If a robot's waist overruns, a lug on the turning part strikes a pin. The pin stands in a slider that squeezes one of two polyurethane tubes. Design the housing that keeps slider and tubes in place and takes the thrust.

Datum: the fixed deck's top face and the waist axis; angles are from the front.

- Deck: M6 threads beneath it on 94 mm radius, at ±22.5° and ±67.5°. A ring of 67 mm radius stands 20 mm high and guides the slider from inside.
- Slider: 19.7 mm thick, radii 67.5 to 87.5, ±15° long. Its 12 mm pin, at 76.5 mm radius, stands up to 35.5 mm.
- Tubes: 20 mm across, 65 mm long, one at each end of the slider. They must also centre it.
- Stroke 25 mm either way, peak thrust 5.3 kN.
- The lug passes 28 mm above the deck, at radii 65 to 84. A turning skirt has 102 mm inside radius.
- 300 a year.

The deck and its ring already close two sides, so the housing need only be a curved cover with a channel, open below and inward. At 300 a year I mill it from 6061-T6 flat bar: channel side first, then turned over and faced to height. It is anodised.

It spans 68 to 99.5 mm radius and ±73°, which leaves 2.5 mm to the skirt. It is 25 mm high, 3 mm under the lug.

The channel is 20.5 mm high and runs to 88 mm radius. It ends at ±62.55°, 0.2° less on each side than slider and tubes take up, so the tubes press lightly and centre the slider. Its 3 mm corners suit a 6 mm cutter.

A slot through the roof, ±27° long, lets the pin travel its full stroke.

Each end wall is 16 mm thick where it joins the outer wall. Over 25 mm of height, 5.3 kN shears it at 13 MPa. The thrust acts at the tube's middle, 10 mm inside that root, and so also bends the wall, at 50 MPa; 6061-T6 yields at about 240 MPa. Four 6.6 mm holes take the M6 screws.

The part in build123d (millimetres):

```python
"""J1 stop housing."""

import math
from collections import namedtuple
from functools import cache
from build123d import *

Cord = namedtuple("Cord", "d bore length")  # polyurethane spring tube
J1_CORD = Cord(20, 8.5, 65)
LEAD_IN = 0.5
PITCH = {3: 0.5, 4: 0.7, 5: 0.8, 6: 1, 8: 1.25}
CLEARANCE = {3: 3.4, 4: 4.5, 5: 5.5, 6: 6.6, 8: 9}
TAP_RUN_OUT = 3  # pitches drilled under a blind thread
DECK_CIRCLE = 188
DECK_RING_D = 134
Slider = namedtuple("Slider", "radii half play cord pin pin_r")
J1_STOP = Slider((DECK_RING_D / 2, 88), 15, 0.5, J1_CORD, (12, 35), 76.5)
STOP_HOUSING_R, STOP_HOUSING_HEIGHT = (68, 99.5), 25
PIN_WAY_HALF, STOP_HOUSING_HALF = 27, 73  # degrees


def polar(r, degrees, centre=(0, 0)):
    return (centre[0] + r * math.cos(math.radians(degrees)), centre[1] + r * math.sin(math.radians(degrees)))


def ring(circle, count, centre=(0, 0), phase=None):
    """A bolt circle; without a phase it straddles the first axis."""
    return [polar(circle / 2, (180 / count if phase is None else phase) + 360 * k / count, centre) for k in range(count)]


def point(axis, level, spot=(0, 0)):
    """A spot is (y, z) across X, (x, z) across Y and (x, y) across Z."""
    xyz = list(spot)
    xyz.insert("XYZ".index(axis[-1]), level)
    return Vector(*xyz)


def way_of(up):
    return point(up, -1 if up[0] == "-" else 1)


def on(up, level, spot=(0, 0), spin=0):
    """The place whose z points along up."""
    return Plane(point(up, level, spot), x_dir=point(up, 0, (1, 0)), z_dir=way_of(up)).location * Rot(0, 0, spin)


def across(axis, level=0):
    return {"X": Plane.YZ.offset(level), "Y": Plane.XZ.offset(-level), "Z": Plane.XY.offset(level)}[axis]


def polygon(points, rounds=None):
    """rounds: the radius of each rounded corner, by its index."""
    with BuildSketch() as outline:
        with BuildLine():
            Polyline(*points, close=True)
        make_face()
        for k, radius in (rounds or {}).items():
            fillet(outline.vertices().sort_by_distance((*points[k], 0))[0], radius)
    return outline.sketch


def sector(radii, start, end, corner=0, inset=0, centre=(0, 0)):
    """A part of a ring between two angles; inset moves both straight ends inward."""
    arcs = []
    for r in radii:
        off = math.degrees(math.asin(inset / r))
        arcs.append([polar(r, angle, centre) for angle in (start + off, (start + end) / 2, end - off)])
    with BuildSketch() as outline:
        with BuildLine():
            for arc in arcs:
                ThreePointArc(*arc)
            for k in (0, 2):
                Line(arcs[0][k], arcs[1][k])
        make_face()
        if corner:
            fillet(outline.vertices(), corner)
    return outline.sketch


def prism(sketch, axis, start, end, taper=0, mode=Mode.ADD):
    """Extrudes a sketch along an axis; a taper narrows it toward the end."""
    way = point(axis, end - start).normalized()
    faces = [f if f.normal_at().dot(way) > 0 else -f for f in (across(axis, start) * sketch).faces()]
    return extrude(faces, abs(end - start), dir=way, taper=taper, mode=mode)


def spin(profile, at=Location(), mode=Mode.ADD):
    """Revolves (radius, height) points about the z of a place."""
    return revolve((at * (Plane.XZ * polygon(profile))).faces(), Axis.Z.located(at), mode=mode)


Cut = namedtuple("Cut", "kind up level size depth spots", defaults=[((0, 0),)])


def cut_profile(cut):
    r, depth = cut.size / 2, cut.depth
    if cut.kind == "seat":
        return [(0, 0), (r + LEAD_IN, 0), (r, -LEAD_IN), (r, -depth), (0, -depth)]
    if cut.kind in ("tap", "ream"):
        core, floor = pilot_hole(cut)
        return [(0, 0), (r, 0), (r, -depth), (core / 2, -depth), (core / 2, -floor), (0, -floor - core / 2 * math.tan(math.radians(20)))]
    return [(0, 0), (r, 0), (r, -depth), (0, -depth)]


def pilot_hole(cut):
    """Diameter and depth of the drill that goes before a tap or reamer."""
    if cut.kind == "ream":
        return cut.size - 0.2, cut.depth + 1
    return round(cut.size - PITCH[cut.size], 1), cut.depth + TAP_RUN_OUT * PITCH[cut.size]


@cache
def turned(profile):
    with BuildPart() as piece:
        spin(list(profile))
    return piece.part


def machine(cuts):
    for cut in cuts:
        add([on(cut.up, cut.level, spot) * turned(tuple(cut_profile(cut))) for spot in cut.spots], mode=Mode.SUBTRACT)


def about_front(half):
    return -90 - half, -90 + half


def cord_arc(cord, channel_r):
    """Degrees that a cord takes up along the outer wall of its channel."""
    return math.degrees(cord.length / (channel_r - cord.d / 2))


def channel_half(stop):
    """A little less than slider and cord, so that the cords keep the slider in the middle."""
    return stop.half + cord_arc(stop.cord, stop.radii[1]) - 0.2


DECK_SCREWS = ring(DECK_CIRCLE, 8)
STOP_HOUSING_SCREWS = [spot for spot in DECK_SCREWS if spot[1] < 0]
SLIDER_PLAY, CHANNEL_CORNER = 0.5, 3
STOP_HOUSING_CUTS = [Cut("drill", "-Z", 0, CLEARANCE[6], STOP_HOUSING_HEIGHT, STOP_HOUSING_SCREWS)]
STOP_HOUSING_ROOMS = [(J1_STOP.radii[1], channel_half(J1_STOP), J1_CORD.d + SLIDER_PLAY), (J1_STOP.pin_r + J1_STOP.pin[0] / 2 + SLIDER_PLAY, PIN_WAY_HALF, STOP_HOUSING_HEIGHT)]


@cache
def make_j1_stop_housing():
    with BuildPart() as housing:
        prism(sector(STOP_HOUSING_R, *about_front(STOP_HOUSING_HALF)), "Z", 0, STOP_HOUSING_HEIGHT)
        for r, half, height in STOP_HOUSING_ROOMS:
            prism(sector((STOP_HOUSING_R[0] - 2 * CHANNEL_CORNER, r), *about_front(half), CHANNEL_CORNER), "Z", 0, height, mode=Mode.SUBTRACT)
        machine(STOP_HOUSING_CUTS)
    return housing.part


result = make_j1_stop_housing()
```
